A robot sets one reel at a time on a round table to have it measured, and this upright carries the table. It starts at the top of a floor-standing deck, 245 mm above the floor, and ends under the table at 756.5 mm. A collar welded round its foot is bolted down by four M8 screws on a Ø116 mm circle, with Ø13 heads that a key must reach. A side arm with the measuring gear loads it with about 30 N m, and the robot may push the top sideways with 150 N before it stops. The reel's place should not shift by more than a few tenths of a millimetre. One a cell, 400 a year.

Stiffness is the need, and the bolt circle sets the limit. Round tube is equally stiff whichever way the robot pushes, and needs only two saw cuts. At Ø76.2 its surface stays 13.4 mm from the screw heads, which leaves room for the collar's weld.

With a 3 mm wall the modulus is 12,100 mm³. The push gives 150 N × 0.51 m = 77 N m; with the side arm's 30 the stress is about 9 MPa. Under the push the tube itself bends by only 0.07 mm at the top, so a thicker wall would buy nothing that could be noticed.

The length is 511.5 mm. Both ends are square and there are no holes, since every neighbour is welded on. S235 welds readily, and is coated afterwards with the whole stand.

The model, in CadQuery:

```python
"""Post tube. z = 0 is its lower end, on the deck, 245 above the floor."""

import cadquery as cq

STAND_THICK = 9.53
POST_D = 76.2
STAND_WALL = 3
POST_TOP = 766
POST_COLLARS = (245, 432, 587)

POST_TUBE = POST_TOP - POST_COLLARS[0] - STAND_THICK


def make_stand_tube(d, long):
    return cq.Workplane("XY").circle(d / 2).circle(d / 2 - STAND_WALL).extrude(long)


result = make_stand_tube(POST_D, POST_TUBE)
```
